Somebody opens a carboy's tap with one finger, at no more than 15 N, by turning a plug that resists with an estimated 260 N mm. The part to design is the handle, which must come off by hand for cleaning and go back without tools. With z measured up the plug's axis from the tap's inlet, the plug's hub is 22 mm across and ends at z 41.5, with a bore that narrows evenly from 15 mm there to 14.47 mm at z 15. Two opposite notches, 10.25 mm wide, are cut down to z 33.2, and at right angles to them two windows, 5.6 mm wide, go through the wall from z 12 to 15. The barrel below is 27 mm across and ends at z 32.2. Nothing may reach further than 50 mm from the axis. It is wiped with ethanol and bleach; 20,000 a year.

An arm 43 mm long, pushed at 33 mm, needs 260 / 33, or 8 N. It is 10 mm wide, fits one notch, and a short tail fills the other, so both sides of the hub share the torque.

Two legs reach down the bore to the windows and end in 0.6 mm catches, ramped both ways so that a pull releases them. Each leg bends about 0.57 mm over 18.6 mm at 2.2 mm thickness: 1.5 x 2.2 x 0.57 / 18.6² is a strain of 0.5%, which PP takes again and again.

A disc 18 mm across covers the bore, and a shank of 14.7 mm centres the lever in it.

The piece is injection-moulded. Arm, tail and shank are cored from below to walls of about 2.2 mm, so that they cool without sink marks. The tail's pocket stops at z 39.3, which under the disc would leave 5.2 mm of solid below the disc's top, and that would sink. So the pocket rises there to z 42.3, from the bore out to 6.8 mm from the axis; that leaves 2.2 mm above it and 2.2 mm to the disc's edge, or 1.9 mm at the pocket's corners. Two small slides form the catches.

The part in CadQuery (millimetres):

```python
"""Lever. Snaps into the plug once that is screwed in, and pulls off for cleaning. Origin on the plug's axis, level with the tap's inlet."""

from math import radians, sqrt, tan
import cadquery as cq

BARREL_R = 13.5
STEM_D = 22
HUB_TOP, DISC_D, DISC_H = 41.5, 18, 3
HUB_BORE, CATCH_Z, CATCH_W, CATCH_L, CATCH, CATCH_RAMP = 7.5, 15, 5, 2.6, 0.6, 55
LEVER_L = 43
LEVER_W = 10
LEVER_WALL = 2.2
LEVER_Z = 33.2


def rounded(length, width, radius):
    return cq.Sketch().rect(length, width).vertices().fillet(radius)


def turned(corners):
    """A solid of revolution about Z, from corners (radius, height)."""
    return cq.Workplane("XZ").polyline(corners).close().revolve()


def pocket(x, length, z):
    """A rounded pocket from x to x + length, widening downwards from its roof at z."""
    roof = cq.Plane(origin=(x + length / 2, 0, z), xDir=(1, 0, 0), normal=(0, 0, -1))
    return cq.Workplane(roof).placeSketch(rounded(length, LEVER_W - 2 * LEVER_WALL, 1)).extrude(13, taper=-0.7)


top, disc, shank, leg, end = HUB_TOP + DISC_H, DISC_D / 2, HUB_BORE - 0.15, HUB_BORE - 0.3, CATCH_Z - CATCH_L
core, crest = leg - LEVER_WALL, CATCH_Z - CATCH / tan(radians(CATCH_RAMP))

# Two catches, ramped both ways
catches = turned([(leg, LEVER_Z), (leg, CATCH_Z), (leg + CATCH, crest), (leg + CATCH, crest - 0.5), (leg - 0.3, end),
                  (core + 0.2, end), (core, LEVER_Z)])
catches = catches.intersect(
    cq.Workplane("XY", origin=(0, 0, end)).rect(CATCH_W - 0.1, STEM_D).extrude(LEVER_Z - end, taper=-0.7)
)

# Arm, with a gusset beside the barrel
arm = (
    cq.Workplane("XY", origin=(-LEVER_L / 2, 0, LEVER_Z))
    .placeSketch(rounded(LEVER_L, LEVER_W, 1.2))
    .extrude(top - 0.3 - LEVER_Z, taper=0.7)
    .faces(">Z").edges().fillet(0.7)
)
root = -BARREL_R - 0.5
gusset = (
    cq.Workplane("XZ")
    .polyline([(root, LEVER_Z), (root - 4.5, LEVER_Z), (root - 0.9, LEVER_Z - 2.8), (root - 0.1, LEVER_Z - 2.8)])
    .close()
    .extrude(LEVER_W / 2, both=True)
)

# Tail, which fills the plug's second notch
tail_x = sqrt((STEM_D / 2) ** 2 - (LEVER_W / 2) ** 2)
tail = (
    cq.Workplane("XY", origin=(0, 0, LEVER_Z))
    .moveTo(0, -LEVER_W / 2)
    .lineTo(tail_x, -LEVER_W / 2)
    .threePointArc((STEM_D / 2, 0), (tail_x, LEVER_W / 2))
    .lineTo(0, LEVER_W / 2)
    .close()
    .extrude(HUB_TOP - LEVER_Z, taper=0.7)
    .faces(">Z").edges(">X").fillet(0.7)
)

# Disc and shank
hub = turned([(0, top), (disc - 0.1, top), (disc, HUB_TOP), (shank, HUB_TOP), (shank - 0.1, LEVER_Z), (0, LEVER_Z)])
hub = hub.faces(">Z").edges().fillet(0.6)

# Cored from below
bore = turned([(0, top - LEVER_WALL), (core - 0.15, top - LEVER_WALL), (core, LEVER_Z), (0, LEVER_Z)])
bore = bore.faces(">Z").edges().fillet(0.8)

result = (
    arm.union(gusset)
    .union(tail)
    .union(hub)
    .union(catches)
    .cut(bore)
    .cut(pocket(LEVER_WALL - LEVER_L, LEVER_L - LEVER_WALL - shank, top - 0.3 - LEVER_WALL))
    .cut(pocket(0, disc - 0.5, HUB_TOP - LEVER_WALL))
    .cut(pocket(0, disc - LEVER_WALL, top - LEVER_WALL))  # rises under the disc, which would sink if left solid
)
```
